One end of a floor washer's roller is driven; this part closes the other end and lets it turn on a fixed axle.

Measure inward from the roller's end face. The roller's core is an ABS tube, 40 mm outside and 36 mm bore, which starts 1.8 mm in. A 688 bearing (16 mm outside, 5 wide) sits from 1 to 6 mm in, on the roller's axis. The fixed axle, just under 8 mm, passes through it and ends 7 mm in. A pile sleeve with a 40 mm bore runs over the core right to the end face.

The roller turns at 440 rpm, and this end carries about 10 N. It is soaked in dirty water all the time, and none may collect inside the core. 300,000 a year.

The core is ABS, so I mould the plug in ABS too and bond it in; the joint then seals as well as holds. The load is only 10 N, and sealing and running true matter more.

A 40 mm flange, 1.8 mm thick, closes the tube's end and continues its outside under the pile. Behind it a skirt reaches to 14 mm, which gives 12 mm of bonded length. It is 35.94 mm at the flange and tapers slightly, so it starts easily in the 36 mm bore and centres at the end.

The bearing sits in a 20 mm hub with about 2 mm of wall. Its seat is a little over 16 mm for adhesive, with a shoulder at 6 mm. Beyond the shoulder a smaller recess runs to 8.2 mm and clears the axle's tip by 1.2 mm. The recess is blind, so water that gets past the bearing can't enter the core. Everything draws along one axis.

The part in build123d (millimetres):

```python
"""Roller plug."""

import math
from build123d import *

RIB_DRAFT = 0.6  # ribs, bosses and bores


def tan(degrees):
    return math.tan(math.radians(degrees))


CORE_D, CORE_BORE = 40, 36


def point(axis, u, v, w):
    """The point at w along that axis; u and v are the other two coordinates, in the order x, y, z."""
    return Vector({"x": (w, u, v), "y": (u, w, v), "z": (u, v, w)}[axis])


def outline(axis, corners, w, grow=0.0):
    """A closed wire through corners (u, v, radius), moved outward by grow."""
    spots = [Vector(c[0], c[1]) for c in corners]
    hand = math.copysign(1, sum(a.cross(b).Z for a, b in zip(spots, spots[1:] + spots[:1])))
    bends = []
    for k, spot in enumerate(spots):
        come, go = (spot - spots[k - 1]).normalized(), (spots[(k + 1) % len(spots)] - spot).normalized()
        turn = math.atan2(come.cross(go).Z, come.dot(go))
        out = Vector(come.Y + go.Y, -come.X - go.X).normalized() * hand
        spot += out * (grow / math.cos(turn / 2))
        convex = math.copysign(1, turn * hand)
        r = max(corners[k][2] + convex * grow, 0.3) if len(corners[k]) > 2 and corners[k][2] else 0
        reach = r * abs(math.tan(turn / 2))
        bend = (spot - come * reach, spot - out * (convex * r * (1 / math.cos(turn / 2) - 1)), spot + go * reach)
        bends.append([point(axis, p.X, p.Y, w) for p in bend])
    edges = []
    for bend, following in zip(bends, bends[1:] + bends[:1]):
        if (bend[0] - bend[2]).length > 1e-6:
            edges.append(Edge.make_three_point_arc(*bend))
        if (bend[2] - following[0]).length > 1e-6:
            edges.append(Edge.make_line(bend[2], following[0]))
    return Wire(edges)


def post(axis, at, d, start, end, draft=RIB_DRAFT):
    """A round pin or hole, d across at start. It narrows toward end by draft, or widens if that is negative."""
    base = Plane(point(axis, at[0], at[1], start), z_dir=point(axis, 0, 0, end - start))
    high = abs(end - start)
    return Solid.make_cone(d / 2, d / 2 - high * tan(draft), high, base) if draft else Solid.make_cylinder(d / 2, high, base)


def turned(axis, at, profile):
    """A profile of (radius, place along the axis, corner radius), revolved about the axis through at."""
    flat = {"x": "z", "y": "z", "z": "y"}[axis]
    corners = [(p[1], p[0], *p[2:]) for p in profile] if axis == "x" else profile
    return Solid.revolve(Face(outline(flat, corners, 0)), 360, Axis((0, 0, 0), point(axis, 0, 0, 1))).translate(point(axis, at[0], at[1], 0))


def join(*solids):
    add(list(solids))


def cut(*solids):
    add(list(solids), mode=Mode.SUBTRACT)


def roller_end():
    """The flange and skirt that both ends of the roller share: z = 0 is the roller's end, and the core lies toward -z."""
    return turned("z", (0, 0), [(8, 0), (CORE_D / 2, 0), (CORE_D / 2, -1.8), (CORE_BORE / 2 - 0.03, -1.8), (CORE_BORE / 2 - 0.16, -14), (CORE_BORE / 2 - 1.7, -14),
                                (CORE_BORE / 2 - 1.85, -1.8), (8, -1.8)])


with BuildPart() as plug:
    join(roller_end(), post("z", (0, 0), 20, -1, -10))
    cut(turned("z", (0, 0), [(0, 1), (8.4, 1), (8.4, 0), (8.09, -0.6), (8.04, -6), (7, -6), (6.8, -8.2), (0, -8.2)]))

result = plug.part
```
